A beginner's quadcopter needs a soft body that guards its rotors when it hits walls. Datum: centre axis, nose +y, z up from the ground.

- Four rotors, 135 mm across, turn at (±81.5, ±81.5), with blades between z 55 and 63.
- It rests on a frame rim at z 52.9, 53 mm square with corners cut to 68 mm. Posts 6.2 mm thick rise to z 58 on the axes at radius 22.5.
- A belly plate, 66 × 120 mm between the rotors, meets it at z 42.
- Booms, 4 mm square with tops at z 44.5, leave along the diagonals.
- A four-armed washer with 9 mm ends clamps it from above at z 63. Its 3.8 mm bosses reach the posts.
- A thin canopy, taped over the body's central hump from z 63.3 up, covers the washer.
- The frame carries a control board 35 mm square, whose screw heads reach z 55.2.
- An aerial at z 56 runs forward to y 44.
- A 3 mm LED with a 3.8 mm flange points down at y 141, its leads running to the middle.
- Limits: 370 mm each way, 40 g.

The 40 g limit decides the foam. One ring is about π × (82.5² − 74.2²) × 21 = 86 cm³, and the whole hull about 460 cm³. Bead foam of 45 g/L gives 21 g; a 150 g/L grade would give 69 g. Expanded polypropylene also recovers from knocks.

The beads are fused in a shut mould, so rings, webs and central hump come out as one piece, 330 mm across. Each bore is 148 mm at the bottom and 150 mm at the rim, about 7 mm clear of the blades. The ring wall narrows from 9.5 mm to 4 mm at the top.

A bay underneath takes frame, board and aerial. Its ledge sits on the frame's rim. The washer's floor is at z 63.5, so tightening squeezes the foam by 0.5 mm and takes up play. Notches clear the booms, and a 2 mm slit hides the light's leads. Small domes dot the skin.

The part in build123d (millimetres):

```python
"""Hull."""

import math
from functools import cache
from build123d import *

ON_BASE = (Align.CENTER, Align.CENTER, Align.MIN)
DRAFT = 1
CORNER_R = 0.5  # inside corners between moulded walls
HALF_PITCH = 81.5
CORNERS = [(-1, 1), (1, 1), (1, -1), (-1, -1)]  # front left, front right, rear right, rear left
DIAGONALS = [135, 45, -45, -135]
HULL_Z, CREASE_Z, RIM_Z = 42, 55.5, 63
RING_R, RING_CREASE_R, RIM_R = 83.5, 82.8, 79
BORE_R, BORE_CREASE_R, BORE_RIM_R = 74, 74.3, 75
RIM_EDGE, LOWER_EDGE, WEB_LOWER_EDGE = 0.8, 1.2, 0.8
TAIL_Y, NOSE_Y, WEB_Z, WEB_EDGE = -158, 157, 57, 10
NOSE_RAMP_Y, NOSE_Z = 92, 54
RIB_PITCH, RIB_R, RIB_HEIGHT, RIB_START_Y = 27, 3.8, 1.7, -124
SIDE_WEB_X, SIDE_WEB_R, SIDE_WEB_Z, SIDE_WEB_EDGE, SIDE_WEB_ARC = 140, 66, 53.5, 7, 64
HUMP_AXIS_Z = 43
HUMP = [(-106, 22.5), (-90, 26.3), (-65, 31.3), (-30, 35.7), (0, 37), (25, 36.2), (48, 33), (65, 27.3), (80, 18.5)]  # y, radius
RIVET_R, RIVET_HEIGHT, WALL_RIVET_HEIGHT = 1, 0.6, 0.35
RIM_RIVET_STEP, WALL_RIVET_STEP, BORE_RIVET_STEP = 10, 12, 20
WALL_RIVET_ROWS = [(0.62, 9), (0.16, 5)]  # share of the way from crease to rim, rivets to each side
UNDER_RIVET_R, OUTER_RIVET_R, OUTER_RIVETS = 76.5, 80.7, 5  # a row on each side of the underside's seam
HUMP_HALF_WIDTH = 34
DECK_RIVETS = [(36, -8), (36, 0), (36, 8), (45, 0), (55, 0)]
SIDE_RIVETS = [(110, 0), (124, -6), (124, 6)]
NOSE_RIVETS = [(0, 116), (-8, 129), (8, 129), (-17, 141), (0, 141), (17, 141)]
TAIL_RIVETS = [(0, -118), (-11, -131), (11, -131), (-13, -144), (13, -144)]
SEAM_R, SEAM_X, SEAM_Y, SEAM_WIDTH, SEAM_DEPTH = 78.5, 120, 131, 1.2, 1
BAY, BAY_WALL, BAY_LEDGE, BAY_Z = (60, 104), 5.5, 3.3, 58  # bay for frame and board, with a ledge that sits on the frame's rim
NOTCH_R, NOTCH_L, NOTCH_PLAY = 37, 14, 0.2  # notches over the booms
LIGHT_Y, LIGHT_Z, LIGHT_POCKET_D = 141, 44.7, 3.9
SLIT_WIDTH, SLIT_Z = 2, 49.2  # width of the slit for the light's leads, and z of its roof
WASHER_D = 9
WASHER_Z = 63
FOAM_SQUEEZE = 0.5
HOLLOW, HOLLOW_WALL = (44, 110), 5  # hollow in the hump, under the canopy
BOOM, BOOM_Z = 4, 42.5
FRAME_Z = BOOM_Z + BOOM / 2
FRAME_HALF = 26.5
DECK_T, FRAME_RIM_H = 1.4, 7
FRAME_TOP = FRAME_Z + DECK_T
LEDGE_Z = FRAME_TOP + FRAME_RIM_H
POST_R = 22.5
POST_D = 6.2
BOSS_D = 3.8
BELLY = (66, 120)


def level(z):
    return Plane.XY.offset(z)


def taper(height, angle=DRAFT):
    return height * math.tan(math.radians(angle))


def polar(r, angle, z=0):
    return Vector(r * math.cos(math.radians(angle)), r * math.sin(math.radians(angle)), z)


def ring_centres():
    return [(x * HALF_PITCH, y * HALF_PITCH) for x, y in CORNERS]


def peg(d, z0, z1, draft=DRAFT, tip=0.0):
    """A round post of diameter d at z0 that narrows toward z1, where it may have a chamfered tip."""
    with BuildPart() as part:
        with BuildSketch(Plane.XZ) as section:
            Polygon((0, z0), (d / 2, z0), (d / 2 - taper(abs(z1 - z0), draft), z1), (0, z1), align=None)
            if tip:
                chamfer(corner_near(section, d / 2, z1), tip)
        revolve(axis=Axis.Z)
    return part.part


def turned(*profile, rounded=()):
    """A solid of revolution about z from (radius, z) points; those in rounded get the moulded corner radius."""
    with BuildPart() as part:
        with BuildSketch(Plane.XZ) as section:
            Polygon(*profile, align=None)
            for point in rounded:
                fillet(corner_near(section, *point), CORNER_R)
        revolve(axis=Axis.Z)
    return part.part


def corner_near(sketch, x, y):
    return sketch.vertices().sort_by_distance((x, y, 0))[0]


@cache
def hump(lift=0.0):
    """The spindle-shaped hump along the hull's back, lifted off the foam by lift."""
    curve = Edge.make_spline([Vector(r, y) for y, r in HUMP])
    points = [curve @ (k / 16) + (curve % (k / 16)).rotate(Axis.Z, -90) * lift for k in range(17)]
    with BuildPart() as part:
        with BuildSketch(level(HUMP_AXIS_Z)):
            with BuildLine():
                Spline(*points)
                Polyline(points[-1], (0, points[-1].Y), (0, points[0].Y), points[0])
            make_face()
        revolve(axis=Axis((0, 0, HUMP_AXIS_Z), (0, -1, 0)), revolution_arc=180)
    return part.part


def rivet_places():
    """A plane on the skin for each rivet bump, its z pointing out of the foam."""
    spots = []
    lean = math.atan2(RING_CREASE_R - RIM_R, RIM_Z - CREASE_Z)
    for (x, y), out in zip(ring_centres(), DIAGONALS):
        centre = Vector(x, y)
        for angle in range(RIM_RIVET_STEP // 2, 360, RIM_RIVET_STEP):
            at = centre + polar((RIM_R + BORE_RIM_R) / 2, angle, RIM_Z)
            if abs(at.X) > HUMP_HALF_WIDTH or not HUMP[0][0] - 3 < at.Y < HUMP[-1][0] + 2:
                spots.append((at, Vector(0, 0, 1)))
        for share, count in WALL_RIVET_ROWS:
            r, z = RING_CREASE_R - share * (RING_CREASE_R - RIM_R), CREASE_Z + share * (RIM_Z - CREASE_Z)
            for k in range(-count, count + 1):
                angle = out + k * WALL_RIVET_STEP
                spots.append((centre + polar(r, angle, z), polar(math.cos(lean), angle, math.sin(lean))))
        for angle in range(BORE_RIVET_STEP // 2, 360, BORE_RIVET_STEP):
            spots.append((centre + polar(BORE_CREASE_R, angle, CREASE_Z - 1.5), polar(-1, angle)))
            at = centre + polar(UNDER_RIVET_R, angle, HULL_Z)
            if abs(at.X) > BELLY[0] / 2 + RIVET_R or abs(at.Y) > BELLY[1] / 2 + RIVET_R:
                spots.append((at, Vector(0, 0, -1)))
        for k in range(-OUTER_RIVETS, OUTER_RIVETS + 1):
            spots.append((centre + polar(OUTER_RIVET_R, out + k * WALL_RIVET_STEP, HULL_Z), Vector(0, 0, -1)))
    spots += [(Vector(side * x, y, RIM_Z), Vector(0, 0, 1)) for x, y in DECK_RIVETS for side in (-1, 1)]
    spots += [(Vector(side * x, y, SIDE_WEB_Z + 2.5 * (SIDE_WEB_X - x) / (SIDE_WEB_X - HALF_PITCH - 12)), Vector(0, 0, 1)) for x, y in SIDE_RIVETS for side in (-1, 1)]
    spots += [(Vector(x, y, RIM_Z - (RIM_Z - NOSE_Z) * (y - NOSE_RAMP_Y) / (NOSE_Y - NOSE_RAMP_Y)), Vector(0, 0, 1)) for x, y in NOSE_RIVETS]
    spots += [(Vector(x, y, WEB_Z), Vector(0, 0, 1)) for x, y in TAIL_RIVETS]
    return [Plane(at - out * (RIVET_R - (RIVET_HEIGHT if out.Z == 1 else WALL_RIVET_HEIGHT)), z_dir=out) for at, out in spots]


def boom_notches():
    with BuildPart() as notches:
        with BuildSketch(level(HULL_Z)):
            with PolarLocations(NOTCH_R, 4, 45):
                Rectangle(NOTCH_L, BOOM + 2 * NOTCH_PLAY)
        extrude(amount=FRAME_Z + NOTCH_PLAY - HULL_Z)
    return notches.part


def between_ducts(width, length, duct_r, corner):
    """A rectangle about the centre, scalloped by the four ducts."""
    with BuildSketch() as plan:
        Rectangle(width, length)
        with Locations(*ring_centres()):
            Circle(duct_r, mode=Mode.SUBTRACT)
        fillet(plan.vertices(), corner)
    return plan.sketch


def seam_plan(out):
    """The underside's seam runs round the outside of the rings and straight across the four webs."""
    with BuildSketch() as plan:
        with Locations(*ring_centres()):
            Circle(SEAM_R + out)
        Rectangle(2 * (SEAM_X + out), 2 * HALF_PITCH)
        Rectangle(2 * HALF_PITCH, 2 * (SEAM_Y + out))
    return plan.sketch


def hull_bay():
    # Bay over the belly plate; above the frame's rim it narrows and fits round the four posts
    width, length = BAY
    lower = between_ducts(width, length, BORE_R + BAY_WALL, 3)
    upper = between_ducts(2 * (FRAME_HALF - DECK_T), length - 2, BORE_R + BAY_WALL + BAY_LEDGE, 3)
    with BuildPart() as bay:
        with BuildSketch(level(HULL_Z)):
            add(lower)
        extrude(amount=LEDGE_Z - HULL_Z, taper=DRAFT)
        with BuildSketch(level(LEDGE_Z)):
            add(upper)
        extrude(amount=BAY_Z - LEDGE_Z, taper=DRAFT)
        with PolarLocations(POST_R, 4):
            add(peg(POST_D + 0.6, LEDGE_Z, BAY_Z, 3))
    return bay.part


@cache
def make_hull():
    web_lean = taper(WEB_Z - HULL_Z, 3)
    with BuildPart() as disc:
        with BuildSketch(Plane.XZ) as section:
            Polygon((0, HULL_Z), (RING_R, HULL_Z), (RING_CREASE_R, CREASE_Z), (RIM_R, RIM_Z), (0, RIM_Z), align=None)
            fillet(corner_near(section, RIM_R, RIM_Z), RIM_EDGE)
            fillet(corner_near(section, RING_R, HULL_Z), LOWER_EDGE)
        revolve(axis=Axis.Z)
    with BuildPart() as side_web:
        with BuildSketch(Plane.XZ) as section:
            neck = SIDE_WEB_X + SIDE_WEB_R - HALF_PITCH
            Polygon((SIDE_WEB_R, HULL_Z), (neck + 2, HULL_Z), (neck + 2, RIM_Z), (neck - 2, RIM_Z), (neck - 12, SIDE_WEB_Z + 2.5),
                    (SIDE_WEB_R + web_lean, SIDE_WEB_Z), align=None)
            fillet(corner_near(section, SIDE_WEB_R, SIDE_WEB_Z), SIDE_WEB_EDGE)
            chamfer(corner_near(section, SIDE_WEB_R, HULL_Z), WEB_LOWER_EDGE)
        revolve(axis=Axis.Z, revolution_arc=SIDE_WEB_ARC)
    with BuildPart() as rib:
        sunk = RIB_R - RIB_HEIGHT
        with BuildLine(Plane.YZ) as spine:
            FilletPolyline((RIB_START_Y + 14, WEB_Z - RIB_R - 0.5), (RIB_START_Y - 10, WEB_Z - sunk), (TAIL_Y + web_lean + sunk, WEB_Z - sunk),
                           (TAIL_Y + sunk, HULL_Z - 2), radius=WEB_EDGE - sunk)
        path = spine.wire()
        with BuildSketch(Plane(path @ 0, x_dir=(path % 0).cross(Vector(-1, 0, 0)), z_dir=path % 0)):
            Circle(RIB_R)
        sweep(path=path)
        split(bisect_by=level(HULL_Z))
    with BuildPart() as bore:
        with BuildSketch(Plane.XZ) as section:
            lip = BORE_R + 2 * LOWER_EDGE
            Polygon((0, HULL_Z - 1), (lip, HULL_Z - 1), (lip, HULL_Z), (BORE_R, HULL_Z), (BORE_CREASE_R, CREASE_Z), (BORE_RIM_R, RIM_Z),
                    (BORE_RIM_R + taper(20), RIM_Z + 20), (0, RIM_Z + 20), align=None)
            fillet(corner_near(section, BORE_R, HULL_Z), LOWER_EDGE)
        revolve(axis=Axis.Z)
    bay, notches, seam = hull_bay(), boom_notches(), [seam_plan(side * SEAM_WIDTH / 2) for side in (1, -1)]
    floor = WASHER_Z + FOAM_SQUEEZE
    well = turned((0, BAY_Z), (BOSS_D / 2, BAY_Z), (BOSS_D / 2 + 0.1, floor), (WASHER_D / 2 + 0.3, floor), (WASHER_D / 2 + 0.8, RIM_Z + 20), (0, RIM_Z + 20))
    with BuildPart() as hull:
        # Deck with the nose and tail webs
        with BuildSketch(Plane.YZ) as section:
            Polygon((TAIL_Y, HULL_Z), (NOSE_Y, HULL_Z), (NOSE_Y - web_lean, NOSE_Z), (NOSE_RAMP_Y, RIM_Z), (HUMP[0][0] - 1, RIM_Z),
                    (HUMP[0][0] - 5, WEB_Z), (TAIL_Y + web_lean, WEB_Z), align=None)
            fillet([corner_near(section, y, WEB_Z) for y in (TAIL_Y, NOSE_Y)], WEB_EDGE)
            chamfer([corner_near(section, y, HULL_Z) for y in (TAIL_Y, NOSE_Y)], WEB_LOWER_EDGE)
        extrude(amount=HALF_PITCH - 1, both=True)
        with Locations(*ring_centres()):
            add(disc.part)
        with PolarLocations(SIDE_WEB_X + SIDE_WEB_R, 2):
            add(side_web.part, rotation=(0, 0, 180 - SIDE_WEB_ARC / 2))
        with GridLocations(RIB_PITCH, 0, 3, 1):
            add(rib.part)
        add(hump())
        # Rotor ducts, and the seam on the underside
        with Locations(*ring_centres()):
            add(bore.part, mode=Mode.SUBTRACT)
        with BuildSketch(level(HULL_Z)):
            add(seam[0])
            add(seam[1], mode=Mode.SUBTRACT)
        extrude(amount=SEAM_DEPTH, mode=Mode.SUBTRACT)
        # Bay, and wells for the hull washer's bosses
        add(bay, mode=Mode.SUBTRACT)
        with PolarLocations(POST_R, 4):
            add(well, mode=Mode.SUBTRACT)
        # Hollow under the canopy
        with BuildSketch(level(floor)) as hollow:
            Rectangle(*HOLLOW)
            with Locations(*ring_centres()):
                Circle(BORE_RIM_R + HOLLOW_WALL + taper(40), mode=Mode.SUBTRACT)
            fillet(hollow.vertices(), 3)
        extrude(amount=20, taper=-DRAFT, mode=Mode.SUBTRACT)
        # Notches over the booms
        add(notches, mode=Mode.SUBTRACT)
        # Pocket for the light, and the slit for its leads
        with BuildSketch(level(HULL_Z)):
            with Locations((0, (BAY[1] / 2 + LIGHT_Y) / 2)):
                Rectangle(SLIT_WIDTH + 0.2, LIGHT_Y - BAY[1] / 2 + 6)
        extrude(amount=SLIT_Z - HULL_Z, taper=DRAFT, mode=Mode.SUBTRACT)
        with Locations((0, LIGHT_Y, HULL_Z)):
            Cylinder(LIGHT_POCKET_D / 2, LIGHT_Z - HULL_Z, align=ON_BASE, mode=Mode.SUBTRACT)
        with Locations(*rivet_places()):
            Sphere(RIVET_R, rotation=(0, 90, 0))
    return hull.part


result = make_hull()
```
